One flat part has to hold everything at an assembly station that must stay in line. Origin: the nest's axis, with y toward the transfer arm.

It lies on two 20 mm slotted rails at x -75 and 137, which run from y -160 to 25. Tall uprights at the same x fill y -180 to -160. The rails' other ends rest on posts at y 15, to be clamped from above through rail and table.

It carries:
- a round nest, 40 mm across, at the origin, with M4 threads at x ±12 and an upright M6 fibre sensor on its axis
- a rotary actuator at (50, -100), with M5 screws at y ±32 from its centre
- two upright M12 x 1 sensors at (0, -100) and (100, -100), adjustable in height

If the placer jams, it pushes down on the nest with 175 N. 150 a year, for indoor use.

Most of the hole pattern is given, so the choice is mainly the plate. I take 6.35 mm 6061-T6. It gives six turns of the sensors' fine M12 thread, so a sensor screws up or down to its height and one nut locks it.

For the jam, I let only a 60 mm strip carry the 175 N between the rails. The moment is 175 x 75 x 137 / 212 = 8,480 N mm. Less the 6 mm hole, the section has 363 mm³, so it sees 23 MPa.

The outline is 232 x 184 mm. It covers both rails to their outer faces and stops 1 mm short of the uprights, so it drops in from above. Clearance holes at y 15 take the long screws into the posts. Those at y -140 meet nuts in the rails' slots.

The laser cuts the outline, and a jig places all holes together, so nest, actuator and sensors keep their spacing. Tumbling removes the burrs before anodising.

The part in FreeCAD (millimetres):

```python
"""Assembly table."""

import FreeCAD as App
import Part
from FreeCAD import Vector


def grid(xs, ys):
    return [(x, y) for x in xs for y in ys]


def both(size, middle=0):
    return (middle - size, middle + size)


PLATE = 6.35
CLEAR = {4: 4.5, 5: 5.5}
POST = 20
ROTARY_HOLES = 32
TOWER_X = (-75, 137)
TOWER_Y = (-235, -170)
SHORT_POST_Y = 15
PLACER_STROKE = 100
CUP_RADIUS = 50
TABLE_SCREW_Y = -140
PEDESTAL_SCREWS = grid(both(12), [0])


def block(x, y, z, r):
    """A block between pairs of coordinates; r rounds its upright edges."""
    box = Part.makeBox(x[1] - x[0], y[1] - y[0], z[1] - z[0], Vector(x[0], y[0], z[0]))
    upright = [e for e in box.Edges if abs(e.CenterOfMass.z - sum(z) / 2) < 1e-3]
    return box.makeFillet(r, upright)


def rods(d, spots, length):
    return [Part.makeCylinder(d / 2, length, Vector(x, y, 0)) for x, y in spots]


def plate_holes(t, clear, tapped):
    """Through holes in a plate that lies on z = 0, each kind as {thread size: spots}."""
    holes = []
    for d, spots in clear.items():
        holes += rods(CLEAR[d], spots, t)
    for d, spots in tapped.items():
        holes += rods(d, spots, t)
    return holes


def make_assembly_table():
    table = block((TOWER_X[0] - POST / 2, TOWER_X[1] + POST / 2), (TOWER_Y[1] + POST / 2 + 1, SHORT_POST_Y + POST / 2), (0, PLATE), r=2)
    holes = plate_holes(PLATE, clear={5: grid(TOWER_X, (TABLE_SCREW_Y, SHORT_POST_Y)), 4: PEDESTAL_SCREWS},
                        tapped={6: [(0, 0)], 5: grid([CUP_RADIUS], both(ROTARY_HOLES, -PLACER_STROKE)), 12: grid((0, 2 * CUP_RADIUS), [-PLACER_STROKE])})
    return table.cut(holes)


result = make_assembly_table()
Part.show(result)
```
